An unmanned helicopter stands on two splayed front legs. This part ends the right leg and meets the ground. Datum: the point on the ground under the leg's end; x forward, y to the left.

- The leg's axis passes 10 mm above the datum. From there it rises aft, inboard and up in the ratio 0.36 : 0.76 : 0.54.
- The leg is a tube, 18 mm outside with a 1.5 mm wall. It ends 12 mm up that axis.
- A hard landing presses up with 330 N, anywhere under the part's flat.
- It lands on grass, gravel and concrete, sometimes while still sliding sideways, and mustn't dig in.
- It is glued on and must close the tube against water.
- 100 a year, with no money for a mould.

The tube arrives at a compound angle and the ground is flat, so there is no good face to clamp for milling. Printing PA12 powder makes the angle free, needs no mould, and gives a tough, slightly yielding foot.

A plug, 14.7 mm across and 24 mm long, goes into the tube's 15 mm bore with room for glue. A 12 mm ankle of the tube's own diameter covers its end.

The sole lies flat on the ground for 20 mm, from the datum to 20 mm outboard, and is about 20 mm wide. From there the toe rises to 5 mm at its tip, 50 mm out, so that it rides over grass when the aircraft slides toward this leg's side.

The inner end rises too, to 5 mm at 12 mm inboard of the datum, as high as the toe's tip. When the aircraft slides the other way this end leads, and a square edge on the ground could dig in. A 5 mm radius on a sole that stopped 4 mm inboard wouldn't be enough: the ankle's lower rim would stand out past it, only 2.4 mm above the ground. The slope passes 0.4 mm under that rim and covers it.

The worst case is 330 N at the sole's outer front corner, about 32 mm from the plug's root. That is 10.6 N m, or 34 MPa in the plug. PA12 stands about 45, so I keep the flat short.

The model, in CadQuery:

```python
"""Right foot."""

import cadquery as cq

FORE = (1, 0, 0)
LEG_PIVOT, LEG_LEAN, LEG_SWEEP, LEG_LENGTH, LEG_D, LEG_WALL = (188, 84, 184), 35, 21, 325, 18, 1.5


def window(half, low, high, radius):
    """A rectangle, all its corners rounded."""
    return (
        cq.Sketch()
        .push([(0, (low + high) / 2)])
        .rect(2 * half, high - low)
        .reset()
        .vertices()
        .fillet(radius)
    )


def spot(place, point=(0, 0, 0)):
    return cq.Vector(*(place * cq.Location(point)).toTuple()[0])


def way(place, direction):
    return spot(place, direction) - spot(place)


LEG_PLANE = cq.Location((0, 0, 0), (1, 0, 0), -LEG_LEAN)    # the leg swings in its xy plane; the left leg is drawn
ANKLE, TOE = 12, 50
LEG_PLACE = cq.Location(LEG_PIVOT) * LEG_PLANE * cq.Location((0, 0, 0), (0, 0, 1), 90 - LEG_SWEEP)
FOOT_AT = spot(LEG_PLACE, (LEG_LENGTH, 0, 0))


def make_left_foot():
    """Its origin lies on the floor under the leg's end; the toe turns up and out, the inner end up and in."""
    end, along = cq.Vector(0, 0, FOOT_AT.z), way(LEG_PLACE, FORE)
    # The slope between the first two sections covers the ankle's lower rim
    toe = [(-12, 7, 5, 8.5), (0, 9.5, 0, 12.5), (8, 10, 0, 11), (20, 9.5, 0, 6.5), (36, 8, 1.5, 6), (TOE, 5, 5, 8.5)]   # y, half width, under side, upper side
    ankle = cq.Workplane(cq.Plane(origin=end, normal=along * -1)).circle(LEG_D / 2).extrude(ANKLE)
    plug = (
        cq.Workplane(cq.Plane(origin=end - along * ANKLE, normal=along * -1))
        .circle(LEG_D / 2 - LEG_WALL - 0.15)
        .extrude(24)
    )
    ball = cq.Workplane("XY", origin=end.toTuple()).sphere(LEG_D / 2 - 0.2)
    sole = (
        cq.Workplane("XZ")
        .placeSketch(*[window(half, low, high, 1.5).moved(cq.Location((0, 0, -y))) for y, half, low, high in toe])
        .loft(ruled=True)
    )
    return ankle.union(plug).union(ball).union(sole)


result = make_left_foot().mirror("XZ")
```
